- Keeps a touchdown bearing in the top of a fixed column, inside a vacuum pump's rotor.
- Bearing: 50 × 80 × 16 mm, 260 g, its upper face level with the column's top. It stands still until the shaft drops into it, and then its inner ring spins. It takes radial load only; other bearings take the thrust.
- Column top: 104 mm across, with four M4 threads on a 94 mm circle.
- Shaft: 49.7 mm, turning through the middle.
- Purge nitrogen rises past the bearing and must get out here, into gas that may be corrosive.
- Rotor's hollow: 116 mm across at 3 mm above the column's top, narrowing to 96 mm at 15 mm above.
- The bearing is renewed from above after several drops.
- 300 a year.

This bearing carries no thrust, so a flat ring is enough to hold it down. It is laser-cut from 3 mm stainless 304, which needs no coating against the process gas.

The 74 mm bore covers the outer 3 mm of the bearing all round. That holds the outer ring and leaves the inner ring free to spin up when the shaft lands. It also leaves 12 mm open round the shaft for the nitrogen.

The outside is 104 mm, flush with the column's top. Four 4.5 mm holes on the 94 mm circle take M4 screws from above. With their heads and washers they end 7.5 mm above the column, where the rotor's hollow is still wide enough. Once the rotor is off, four screws free the bearing.

The model, in FreeCAD:

```python
"""Bearing cap. It holds the upper touchdown bearing, which is changed from above once the rotor is off."""

from math import cos, radians, sin

import FreeCAD as App
import Part
from FreeCAD import Vector

M4_CLEAR = 4.5
CAP_SCREWS = (94, 4, 0)  # circle, count, start
COLUMN_NOSE_D = 104
UPPER_BEARING = (50, 80, 16)
LIP_T = 3
LIP_W = 3


def polar(r, angle, z=0):
    return Vector(r * cos(radians(angle)), r * sin(radians(angle)), z)


def spots(circle, count, start):
    return [polar(circle / 2, start + k * 360 / count) for k in range(count)]


def ring(bore, d, height):
    return Part.makeCylinder(d / 2, height).cut(Part.makeCylinder(bore / 2, height + 2, Vector(0, 0, -1)))


def clear_holes(screws, height):
    return [Part.makeCylinder(M4_CLEAR / 2, height + 2, spot - Vector(0, 0, 1)) for spot in spots(*screws)]


CAP_BORE = UPPER_BEARING[1] - 2 * LIP_W

cap = ring(CAP_BORE, COLUMN_NOSE_D, LIP_T)
for hole in clear_holes(CAP_SCREWS, LIP_T):
    cap = cap.cut(hole)

result = cap
Part.show(result)
```
